- **Needed:** 100,000 a year, two for each ring binder.
- **Job:** keeps a binder's cover flat and stiff. The cover lifts the pages as it closes, and the shut binder stands on its lower edge with 1.5 kg of pages inside.
- **Where it lives:** loose in a sealed pocket between two soft PVC films. The pocket's floor is 275 × 312 mm with 3.5 mm corner radii. Its walls lean inward at 45°, up to the height of whatever is put in, and turn into the roof at 2 mm radius.
- **Mass:** 150 g at most for each board, to keep the binder light.
- **Assembly:** laid between guides on a tray, then covered by the second film, which is drawn down over it hot.
- **Environment:** dry inside the pocket; damp outside.

A flat, hidden, dry stiffener can be the cheapest stiff sheet there is, so it is greyboard cut with a steel-rule die. One plain outline serves both covers.

**Thickness.** At 2 mm the board has 165 cm³, or about 123 g at 0.75 g/cm³. At 3 mm it would weigh about 185 g, over the limit.

**Outline.** The pocket walls lean in by as much as they rise, and the radius takes another 0.8 mm a side, so the flat of the roof is 269.3 × 306.3 mm. The board is 269 × 306 mm and just fills it. At the floor it has 3 mm on each side, so a board slightly out of place doesn't get under the weld.

**Corners.** They are rounded to 2 mm, because a sharp corner would press into the hot film as it is drawn down.

CAD program (CadQuery, mm):

```python
"""Cover board."""

import cadquery as cq

COVER_H = 315
PANEL_W = 277  # from the hinge to the fore edge
HINGE_LAND = 0.5
RIM_WELD = 1.5
BOARD_T = 2  # covers and spine
BOARD_INSET = 3  # from the welds
BOARD_CORNER_R = 2
POCKET_W = PANEL_W - RIM_WELD - HINGE_LAND
POCKET_H = COVER_H - 2 * RIM_WELD
BOARD_W, BOARD_H = POCKET_W - 2 * BOARD_INSET, POCKET_H - 2 * BOARD_INSET

board = (
    cq.Workplane("XY")
    .rect(BOARD_W, BOARD_H)
    .extrude(BOARD_T)
    .edges("|Z")
    .fillet(BOARD_CORNER_R)
)

result = board
```
